Customers mount their own 50 g sensors on this plate inside a small survey aircraft, and some will want to drill extra holes. Take the rear face of the bay's front wall as datum. That wall is 0.7 mm thick and has two slots, 8.6 mm wide and 1.8 mm high, 17 mm to each side of the plate's centre line. Two M2 threaded posts stand level with the slots' lower edge, 46.5 mm behind the wall and also 17 mm to each side. The sensor must sit centred 23.5 mm behind the wall, on a 30.5 mm square of M3 holes, a 20 mm square of M2 holes, or under a 16 × 1 mm strap. A 20 g landing makes it press down with 10 N. It stays dry, and 120 a year are wanted.

Plywood 1.5 mm thick is light, drills with a hand drill and needs only a laser to cut it. The outline is 54 × 52 mm, enough to keep both hole squares and the strap slots clear of each other and of the edges.

Two 8 mm tabs go through the wall's slots and hold the front down, so only the rear needs screws, where a driver reaches them from above. The tabs stand out 2.5 mm; with the plate's edge 0.5 mm off the wall, they pass it by 1.3 mm.

The strap slots are 2 mm wide, 21 mm from the centre line. Across them 50 mm of wood is left. With 10 N midway between wall and screws the moment is about 117 N mm, and 117 / 18.75 mm³ = 6 MPa, low for plywood in bending.

The model, in FreeCAD:

```python
"""Tray. Takes a payload on either stack standard, or under a strap. Two tabs hold its front, and two screws its rear.

The origin is the middle of the outline, on the underside; y points to the rear, and the rear face of the bay's front wall lies at y = -26.5.
"""

import FreeCAD as App
import Part
from FreeCAD import Vector

TRAY, TRAY_T = (54, 52), 1.5  # one payload tray on each side, at the centre of gravity
TRAY_TAB = (8, 2.5)  # two of them go through the bay's front wall
TRAY_GRIP_X, TRAY_EDGE = 17, 6  # tabs and screws
STACK_HOLES = 20  # the small stack standard, M2
M2_CLEAR, M3_CLEAR = 2.4, 3.4  # ISO 273 medium
STRAP_W, STRAP_T = 16, 1
BOARD_HOLES = 30.5


def rounded_plate(x, y, length, width, radius):
    """A plate centred on (x, y), with its upright edges rounded."""
    plate = Part.makeBox(length, width, TRAY_T, Vector(x - length / 2, y - width / 2, 0))
    upright = [e for e in plate.Edges if e.BoundBox.ZLength > TRAY_T / 2]
    return plate.makeFillet(radius, upright)


def hole(x, y, d):
    return Part.makeCylinder(d / 2, TRAY_T + 2, Vector(x, y, -1))


def strap_slot(x, y):
    """A slot along y, STRAP_W between the centres of its ends."""
    r, h, z = STRAP_T, STRAP_W / 2, -1
    a, b = Vector(x + r, y - h, z), Vector(x + r, y + h, z)
    c, d = Vector(x - r, y + h, z), Vector(x - r, y - h, z)
    wire = Part.Wire([
        Part.LineSegment(a, b).toShape(),
        Part.Arc(b, Vector(x, y + h + r, z), c).toShape(),
        Part.LineSegment(c, d).toShape(),
        Part.Arc(d, Vector(x, y - h - r, z), a).toShape(),
    ])
    return Part.Face(wire).extrude(Vector(0, 0, TRAY_T + 2))


tray = rounded_plate(0, 0, *TRAY, 3)
tabs = [rounded_plate(sx * TRAY_GRIP_X, -TRAY[1] / 2, TRAY_TAB[0], 2 * TRAY_TAB[1], 1) for sx in (-1, 1)]
tray = tray.multiFuse(tabs).removeSplitter()

cuts = [hole(sx * TRAY_GRIP_X, TRAY[1] / 2 - TRAY_EDGE, M2_CLEAR) for sx in (-1, 1)]
mid_y = -TRAY_EDGE / 2
for pitch, d in ((BOARD_HOLES, M3_CLEAR), (STACK_HOLES, M2_CLEAR)):
    for sx in (-1, 1):
        for sy in (-1, 1):
            cuts.append(hole(sx * pitch / 2, mid_y + sy * pitch / 2, d))
for sx in (-1, 1):
    cuts.append(strap_slot(sx * (TRAY[0] / 2 - TRAY_EDGE), mid_y))

result = tray.cut(cuts)
Part.show(result)
```
